A slip clutch in a dryer timer needs a spring that turns with the cams and presses a flat acetal gear web onto them with about 22 N, so that friction on both sides of the web carries 0.21 N m. Taking the web's front face as datum, a 19 mm shim ring backs the spring at 2 mm, and the space outside the shim is open forward; the hub is 13 mm across with four flats 11 mm apart, and the gear's rim begins at 23.2 mm radius. The hand makes it slip at every setting, and 300,000 a year are required.

Torque for a given force grows with radius, so the spring should press as far out as the rim allows. Four fingers, 5 mm wide, reach 22.5 mm and end in flat feet, so that no cut edge digs into the acetal.

I stamp it from 0.38 mm stainless spring strip, type 301. Each finger carries 5.5 N about 10 mm out from where it narrows: 55 N mm / 0.12 mm³ ≈ 460 MPa, well within hard strip. The bends are shallow, with an inside radius of 1.6 mm, about four thicknesses, because strip this hard cracks in tight bends.

The middle is a 23 mm square with its corners cut back to the fingers' width, so it tapers as the bending load does. Its hole has four flats, 11.1 mm across, which key it to the hub. The fingers are bent further than they sit, by an amount set in the die against the measured force.

The model, in CadQuery:

```python
"""Clutch spring, keyed by four flats. Drawn as it sits; free, its fingers are bent further.
Z runs forward, and the web's front face is at Z = 26."""

import math

import cadquery as cq

SEAT_D, SEAT_FLATS = 13, 11
GEAR_Z, GEAR_W, WEB_T = 23, 4, 2
WEB_Z = GEAR_Z + (GEAR_W - WEB_T) / 2
SPRING_T = 0.38
SPRING_R = 1.6
SPRING_W, FINGERS, FINGER_W = 23, 4, 5
RING_Z = 29
SHIM_T = 1
SPRING_Z = RING_Z - SHIM_T - SPRING_T
FINGER_PATH = [(SPRING_W / 2, SPRING_Z), (SPRING_W / 2 + 1, SPRING_Z), (21, WEB_Z + WEB_T), (22.5, WEB_Z + WEB_T)]


def strip(path, t, r, width):
    """A sheet t thick and width wide, level at both ends, with two bends of inside radius r."""
    (x0, z0), (x1, _), (x2, z2), (x3, _) = path
    slope = math.atan2(z0 - z2, x2 - x1)
    shift = t / 2 * math.tan(slope / 2)
    lower = [(x0, z0), (x1 - shift, z0), (x2 - shift, z2), (x3, z2)]
    upper = [(x3, z2 + t), (x2 + shift, z2 + t), (x1 + shift, z0 + t), (x0, z0 + t)]
    sheet = cq.Workplane("XZ", origin=(0, width / 2, 0)).polyline(lower + upper).close().extrude(width)
    bends = [(lower[1], r), (lower[2], r + t), (upper[1], r), (upper[2], r + t)]
    for (x, z), radius in bends:
        sheet = sheet.edges(cq.selectors.NearestToPointSelector((x, 0, z))).fillet(radius)
    return sheet


seat = (
    cq.Workplane("XY", origin=(0, 0, SPRING_Z))
    .circle((SEAT_D + 0.1) / 2)
    .extrude(SPRING_T)
    .intersect(
        cq.Workplane("XY", origin=(0, 0, SPRING_Z))
        .rect(SEAT_FLATS + 0.1, SEAT_FLATS + 0.1)
        .extrude(SPRING_T)
    )
)

spring = (
    cq.Workplane("XY", origin=(0, 0, SPRING_Z))
    .rect(SPRING_W, SPRING_W)
    .extrude(SPRING_T)
    .edges("|Z")
    .chamfer((SPRING_W - FINGER_W) / 2)
    .cut(seat)
)

finger = strip(FINGER_PATH, SPRING_T, SPRING_R, FINGER_W)
for k in range(FINGERS):
    spring = spring.union(finger.rotate((0, 0, 0), (0, 0, 1), 360 * k / FINGERS))

result = spring
```
